This is the lower bearing support of a hand-turned worm shaft on a welding positioner. Take the shaft axis as datum, with the worm's point of mesh at zero along it.

- The support's middle is 58 mm from the mesh. It holds a bronze bush, 28 mm outside and 25 mm long.
- It stands on the inner face of a 6 mm side plate, 34 mm from the axis. The plate has two 12 mm holes for M10 x 20 screws, 13 mm either side of the axis, with 4.2 mm of washers. The play lets us push the worm into mesh.
- The worm drives a toothed sector of 128 mm outside radius, whose centre is 137.4 mm from the shaft. Its teeth are 16 mm wide, centred over the shaft, and pass above the support.
- The head's end plate swings past 21 mm from the axis, on the side away from the side plate.

Load: 1.2 kN across the shaft. We build 300 machines a year, one support in each.

I mill it from S235 bar: 52 mm from foot to nose, 44 mm high and 28 mm along the shaft, which covers the 25 mm bush. The nose ends 18 mm from the axis. That leaves 4 mm of wall between the 28 mm bore and the nose and 3 mm to the swinging end plate. Its two corners are chamfered 10 mm.

The sector needs a relief. At the block's end nearest the mesh, 44 mm along the shaft, the tooth tips are only 17.2 mm above the axis, while the block is 22 mm high there. A ramp 15 mm long and 6 mm deep leaves about 1.1 mm, just enough for the 1 mm that the holes allow towards the sector. It also thins the wall above the bore to 2 mm at that end, and to 1.4 mm at the lead-in. The sector pushes the worm away from that side, so the thin wall carries little of the load.

The foot has two M10 threads 14 mm deep; the screws enter 9.8 mm. The drilled ends stop 3.8 mm from the bore. Bush pressure is low: 1200 / (20 × 25) = 2.4 MPa. The bore has a 0.6 mm lead-in at both ends for pressing.

CAD program (build123d, mm):

```python
"""Lower tilt block.

The origin is on the shaft axis at the block's middle, 58 mm from the mesh.
+Z points along the shaft to the mesh, +X to the side plate and -Y up to the sector.
"""

from build123d import *

PITCH = {4: 0.7, 5: 0.8, 6: 1, 8: 1.25, 10: 1.5, 16: 2}
CORE = {4: 3.3, 5: 4.2, 6: 5, 8: 6.8, 10: 8.5, 16: 14}
LEAD_IN = 0.6
UPRIGHT_X = 236
SHAFT_X = 202
BLOCK_T = 28
BLOCK_H = 44
BLOCK_NOSE = 18
BLOCK_CHAMFER = 10
BLOCK_SCREW = 13
BLOCK_TAP = 14
BLOCK_RAMP = (6, 15, 12)
LOWER_BUSH = (20, 28, 25)
DOWN = (Align.CENTER, Align.CENTER, Align.MAX)


def tapped(d, depth):
    """A blind tapped hole downward from each current location, drilled three pitches deeper."""
    Cylinder(d / 2, depth, align=DOWN, mode=Mode.SUBTRACT)
    Cylinder(CORE[d] / 2, depth + 3 * PITCH[d], align=DOWN, mode=Mode.SUBTRACT)


def lead_in(d):
    """A chamfer on the mouth of a bore, downward from each current location."""
    Cone(d / 2, d / 2 + LEAD_IN, LEAD_IN, align=DOWN, mode=Mode.SUBTRACT)


BLOCK_FOOT = UPRIGHT_X - SHAFT_X


def tilt_block(bore):
    with BuildPart() as block:
        with BuildSketch() as outline:
            with Locations((-BLOCK_NOSE, 0)):
                Rectangle(BLOCK_NOSE + BLOCK_FOOT, BLOCK_H, align=(Align.MIN, Align.CENTER))
            chamfer(outline.vertices().group_by(Axis.X)[0], BLOCK_CHAMFER)
            Circle(bore / 2, mode=Mode.SUBTRACT)
        extrude(amount=BLOCK_T / 2, both=True)
        with Locations(Plane.XY.offset(BLOCK_T / 2), -Plane.XY.offset(-BLOCK_T / 2)):
            lead_in(bore)
        with Locations(Plane.YZ.offset(BLOCK_FOOT)), Locations((-BLOCK_SCREW, 0), (BLOCK_SCREW, 0)):
            tapped(10, BLOCK_TAP)
    return block.part


RAMP = [(-BLOCK_H / 2, BLOCK_T / 2 - BLOCK_RAMP[1]), (BLOCK_RAMP[0] - BLOCK_H / 2, BLOCK_T / 2), (-BLOCK_H / 2, BLOCK_T / 2)]

with BuildPart() as block:
    add(tilt_block(LOWER_BUSH[1]))
    with BuildSketch(Plane.YZ.offset(BLOCK_RAMP[2])):
        Polygon(*RAMP, align=None)
    extrude(amount=BLOCK_RAMP[2] + BLOCK_NOSE, dir=(-1, 0, 0), mode=Mode.SUBTRACT)

result = block.part
```
